This is the base of a 100 mm square sumo robot; everything else is fixed to it. Datum: x forward from the axle, y left, z up from the ring.

- Two 15 mm motors lie on it along y, axle at z 16.5. Their M2 screws stand at x ±9.5, y ±24.5.
- Wheels, 33 diameter, turn outside y ±29.5.
- M3 standoffs: x 20 and 56.5, y ±46.5; and x -11.5, y 0.
- M3 sensor screws: x 25.75 and 50.75, y ±46; x 54.5, y ±12.5.
- A blade, taped on with 0.64 mm tape, slopes 23 degrees and meets the ring at x 82.7.
- Two 1 mm sensor boards hang under that slope on M2 x 3 screws, at x 69, y ±41; their leads rise at x 55.5, y ±29.
- Battery hood tabs, 6 x 1: x 31.3, y ±15.
- Load: 10 N rearward on the blade.
- Weight low down helps the push.
- 1,000 a year.

Weight helps here, so the plate is 2 mm stainless 304, laser cut and bent once. The thickness also gives the M2 sensor screws just over four full turns of thread, tapped straight into the lip, so no nuts stand up under the blade.

The motors rest on the top face, which puts it 7.5 below the axle, at z 9. The tail is 57 wide and runs between the wheels with 1 mm to spare on each side; the 99 wide body starts at x 17, ahead of the tyres.

The lip bends down 23 degrees at x 59 and is 15 long. Its lower corner stays about 1 mm above the ring, so only the blade touches. The front standoff holes end 0.85 mm from the bend and would be pulled out of round by it, so they are drilled afterwards.

The hood's tabs get 6.8 x 2 slots, and the leads 11.5 x 2.5 slots. Slots in the tail allow larger motors to be strapped down.

The part in FreeCAD (millimetres):

```python
"""Bottom plate. Origin: on the underside, below the middle of the axle."""

import FreeCAD as App
import Part
from FreeCAD import Vector

RIGHT, LEFT = -1, 1
SIDES = (RIGHT, LEFT)
WIDTH = 99  # over wheels, plates and blade; the class allows 100
M3_HOLE, M2_HOLE = 3.3, 2.3
TAIL_X, TAIL_W, CORNER_CHAMFER, INSIDE_R = -15.5, 57, 2, 1
STANDOFF_XS, STANDOFF_Y, TAIL_STANDOFF_X = (20, 56.5), 46.5, -11.5
STANDOFFS = [(x, side * STANDOFF_Y) for x in STANDOFF_XS for side in SIDES] + [(TAIL_STANDOFF_X, 0)]
SENSOR_X, SENSOR_HOLE_PITCH = 38.25, 25  # the side sensors stand midway between the standoffs
SENSOR_HOLE_XS = (SENSOR_X - SENSOR_HOLE_PITCH / 2, SENSOR_X + SENSOR_HOLE_PITCH / 2)
SIDE_SLOT_Y, SIDE_SLOT_L = 37, 10.3
SIDE_SLOTS = [(x, SIDE_SLOT_Y, SIDE_SLOT_L, M3_HOLE, 90) for x in SENSOR_HOLE_XS]  # slots: x, y, length, width, angle; one each side
PLATE_T, PLATE_REAR_X = 2, 17
BEND_X, BEND_R, LIP_ANGLE, LIP_L = 59, 2, 23, 15  # the lip slopes as the blade does
SIDE_SENSOR_HOLE_Y, FRONT_SENSOR_HOLE_X = 46, 54.5
SENSOR_HOLES = [(x, side * SIDE_SENSOR_HOLE_Y) for x in SENSOR_HOLE_XS for side in SIDES]
SENSOR_HOLES += [(FRONT_SENSOR_HOLE_X, side * SENSOR_HOLE_PITCH / 2) for side in SIDES]
SADDLE_SCREW_PITCH, SADDLE_SCREW_Y = 19, 24.5
SADDLE_HOLES = [(end * SADDLE_SCREW_PITCH / 2, side * SADDLE_SCREW_Y) for side in SIDES for end in (-1, 1)]
TIE_SLOT, TIE_SLOT_X, TIE_SLOT_YS = (M3_HOLE, 6), 9, (8.5, 17)  # for strapping down larger motors
PLATE_SLOTS = [*SIDE_SLOTS, (PLATE_REAR_X, 17.5, 11.3, M3_HOLE, 90), (45.5, SENSOR_HOLE_PITCH / 2, 10.3, M3_HOLE, 0), (44.5, 21.5, 10.5, 5.5, 90)]
LEAD_SLOT = (55.5, 29, 11.5, 2.5, 90)
LIP_HOLE_AT = 9.5  # this and the next two: along the lip
FLOOR_SCREW_AT, FLOOR_SCREW_Y, FLOOR_SCREW_D = 10, 41, 2  # tapped M2
LIP_SLOT, LIP_SLOT_AT, LIP_SLOT_PITCH = (8, 2.5), 9, 10.4
BATTERY_X = 23.25
HOOD_SIZE = (17.1, 51.2)
HOOD_WALL = 1
HOOD_TAB_Y = 15
HOOD_TAB_SLOT = (6.8, 2)
HOOD_TAB_X = (HOOD_SIZE[0] - HOOD_WALL) / 2


def both_sides(slots):
    """Each slot of a list, on the right and on the left."""
    return [(x, side * y, length, width, angle) for x, y, length, width, angle in slots for side in SIDES]


def slot(x, y, length, width, angle):
    """A round-ended slot through the plate; the length is overall."""
    r = width / 2
    c = length / 2 - r
    outline = [
        Part.LineSegment(Vector(-c, -r, 0), Vector(c, -r, 0)),
        Part.Arc(Vector(c, -r, 0), Vector(c + r, 0, 0), Vector(c, r, 0)),
        Part.LineSegment(Vector(c, r, 0), Vector(-c, r, 0)),
        Part.Arc(Vector(-c, r, 0), Vector(-c - r, 0, 0), Vector(-c, -r, 0)),
    ]
    solid = Part.Face(Part.Wire([e.toShape() for e in outline])).extrude(Vector(0, 0, PLATE_T))
    solid.Placement = App.Placement(Vector(x, y, 0), App.Rotation(Vector(0, 0, 1), angle))
    return solid


def block(x, y, length, width):
    """A rectangular opening through the plate, centred on x, y."""
    return Part.makeBox(length, width, PLATE_T, Vector(x - length / 2, y - width / 2, 0))


def hole(x, y, diameter):
    """A round hole through the plate."""
    return Part.makeCylinder(diameter / 2, PLATE_T, Vector(x, y, 0))


def corners(shape):
    """The upright edges of the plate, each with its x and y."""
    return [(e, e.CenterOfMass.x, e.CenterOfMass.y) for e in shape.Edges if e.BoundBox.ZLength > PLATE_T / 2]


half = [(TAIL_X, TAIL_W / 2), (PLATE_REAR_X, TAIL_W / 2), (PLATE_REAR_X, WIDTH / 2), (BEND_X, WIDTH / 2)]
points = [Vector(x, -y, 0) for x, y in half] + [Vector(x, y, 0) for x, y in half[::-1]]
plate = Part.Face(Part.makePolygon(points + points[:1])).extrude(Vector(0, 0, PLATE_T))
plate = plate.makeChamfer(CORNER_CHAMFER, [e for e, x, y in corners(plate) if x < 0 or x < BEND_X - 1 and abs(y) > TAIL_W / 2 + 1])
plate = plate.makeFillet(INSIDE_R, [e for e, x, y in corners(plate) if x > 0 and abs(y) < TAIL_W / 2 + 1])

# the bend continues the front face of the plate
front = max(plate.Faces, key=lambda f: f.CenterOfMass.x)
bend = front.revolve(Vector(BEND_X, 0, -BEND_R), Vector(0, 1, 0), LIP_ANGLE)

openings = [slot(*s) for s in both_sides([*PLATE_SLOTS, LEAD_SLOT, (BATTERY_X + HOOD_TAB_X, HOOD_TAB_Y, *HOOD_TAB_SLOT, 90)])]
openings += [block(end * TIE_SLOT_X, side * y, *TIE_SLOT) for end in (-1, 1) for y in TIE_SLOT_YS for side in SIDES]
openings += [hole(x, y, M3_HOLE) for x, y in STANDOFFS + SENSOR_HOLES]
openings += [hole(x, y, M2_HOLE) for x, y in SADDLE_HOLES]
plate = plate.cut(openings)

# the lip is made flat, in line with the plate, then turned down about the bend
lip = Part.makeBox(LIP_L, WIDTH, PLATE_T, Vector(BEND_X, -WIDTH / 2, 0))
openings = [block(BEND_X + LIP_SLOT_AT, side * FLOOR_SCREW_Y + end * LIP_SLOT_PITCH / 2, *LIP_SLOT) for side in SIDES for end in (-1, 1)]
openings += [hole(BEND_X + LIP_HOLE_AT, 0, M3_HOLE)]
openings += [hole(BEND_X + FLOOR_SCREW_AT, side * FLOOR_SCREW_Y, FLOOR_SCREW_D) for side in SIDES]
lip = lip.cut(openings)
lip = lip.rotated(Vector(BEND_X, 0, -BEND_R), Vector(0, 1, 0), LIP_ANGLE)

result = plate.fuse([bend, lip]).removeSplitter()
Part.show(result)
```
